The hub joins a direct-drive rotor to the wafer chuck's support above it, and leads two vacuum lines through. Heights count from the rotor's top face, which has a bore of 40 and six M5 threads on a radius of 38. The support sits 42 up, with a recess of 60.04 diameter, 3 deep, for centring, and four M5 screws on a radius of 23. A rotary union's stem meets the hub 4 below the datum; it has an 11.96 mm pilot 10 long, three M4 threads on a radius of 13 and an O-ring round each passage. Both neighbours have one passage on the axis and one at 15.5. Two carbon brushes, 4 wide, run at a radius of 52, 2.5 up. A cover with a 64 hole lies 15 up. Torque peaks at 24 N·m. Damp air; 200 a year; the wafer must run flat.

Carbon brushes and damp air call for bare metal that doesn't rust, so the hub is turned from 304 bar and passivated. Its flange is 104 across and 5 thick: the rim is the brushes' track, and six M5 screws hold it to the rotor. At 24 N·m each takes 24 / 0.038 / 6 = 105 N, which friction carries.

Below the flange a spigot of 39.96 centres the hub in the rotor. Above it a neck of 60 passes the cover with 2 all round and centres the support. The top is ground parallel to the flange's seat, because any tilt here shows at the wafer.

The axial passage is 6 wide, the other 4, each with an O-ring seat on top. The union's M4 screws go in from above through deep counterbores, so hub and union can be joined on the bench and lowered in as one.

CAD program (OpenSCAD, mm):

```openscad
// Theta hub. Z counts from the floor under the machine; the rotor's top face, the brief's datum, lies at 830.

$fn = 96;

eps = 0.01;

HUB_TOP = 872;
ROTOR_TOP = 830;
HOLD_DOWN_R = 15.5;
HOLD_DOWN_D = 4;
HUB_FOOT = ROTOR_TOP - 4;
VACUUM_BORE = 6;
STEM_SEAT = [12, 14];  // diameter, depth
ROTOR_BORE = 40;
HUB_FLANGE_R = 52;
HUB_FLANGE_T = 5;
HUB_R = 30;
HUB_SEAL_D = 7;
HUB_SEALS = [[0, 0], [HOLD_DOWN_R, 0]];
HUB_SEAL_SEAT = [HUB_SEAL_D + 2.4, 0.8];  // diameter, depth

// Screw sizes
M4_HEAD_D = 7;
M4_CLEARANCE = 4.5;
M5_CLEARANCE = 5.5;
M5_PITCH = 0.8;

function ring(radius, count, start = 0) =
    [for (k = [0 : count - 1]) radius * [cos(start + 360 * k / count), sin(start + 360 * k / count)]];

HUB_SCREWS = ring(38, 6);
STEM_SCREWS = ring(13, 3, 60);
STEM_GRIP = 14;
SUPPORT_SCREWS = ring(23, 4, 45);
SUPPORT_LENGTH = 20;
SUPPORT_GRIP = 12;

spigot = ROTOR_BORE / 2 - 0.02;
shoulder = ROTOR_TOP + HUB_FLANGE_T;
seat_r = STEM_SEAT[0] / 2;
seat_top = HUB_FOOT + STEM_SEAT[1];
stem_head = HUB_FOOT + STEM_GRIP;
tap_depth = SUPPORT_LENGTH + 3 * M5_PITCH - SUPPORT_GRIP;

// Upright cylinders at the points, from z0 to z1.
module rounds(points, d, z0, z1) {
    for (point = points)
        translate([point[0], point[1], z0])
            cylinder(d = d, h = z1 - z0);
}

module body() {
    rotate_extrude($fn = 192)
        polygon([
            [seat_r, HUB_FOOT],
            [spigot, HUB_FOOT],
            [spigot, ROTOR_TOP],
            [HUB_FLANGE_R, ROTOR_TOP],
            [HUB_FLANGE_R, shoulder],
            [HUB_R, shoulder],
            [HUB_R, HUB_TOP - 1],
            [HUB_R - 1, HUB_TOP],
            [VACUUM_BORE / 2, HUB_TOP],
            [VACUUM_BORE / 2, seat_top],
            [seat_r, seat_top]
        ]);
}

difference() {
    body();

    // Hold-down vacuum passage
    rounds([[HOLD_DOWN_R, 0]], HOLD_DOWN_D, HUB_FOOT - eps, HUB_TOP + eps);

    // Clearance holes, the stem's counterbored from the top
    rounds(HUB_SCREWS, M5_CLEARANCE, ROTOR_TOP - eps, shoulder + eps);
    rounds(STEM_SCREWS, M4_CLEARANCE, HUB_FOOT - eps, stem_head + eps);
    rounds(STEM_SCREWS, M4_HEAD_D + 1, stem_head, HUB_TOP + eps);

    // Seal seats
    rounds(HUB_SEALS, HUB_SEAL_SEAT[0], HUB_TOP - HUB_SEAL_SEAT[1], HUB_TOP + eps);

    // Tapped holes for the support
    rounds(SUPPORT_SCREWS, 5, HUB_TOP - tap_depth, HUB_TOP + eps);
}
```
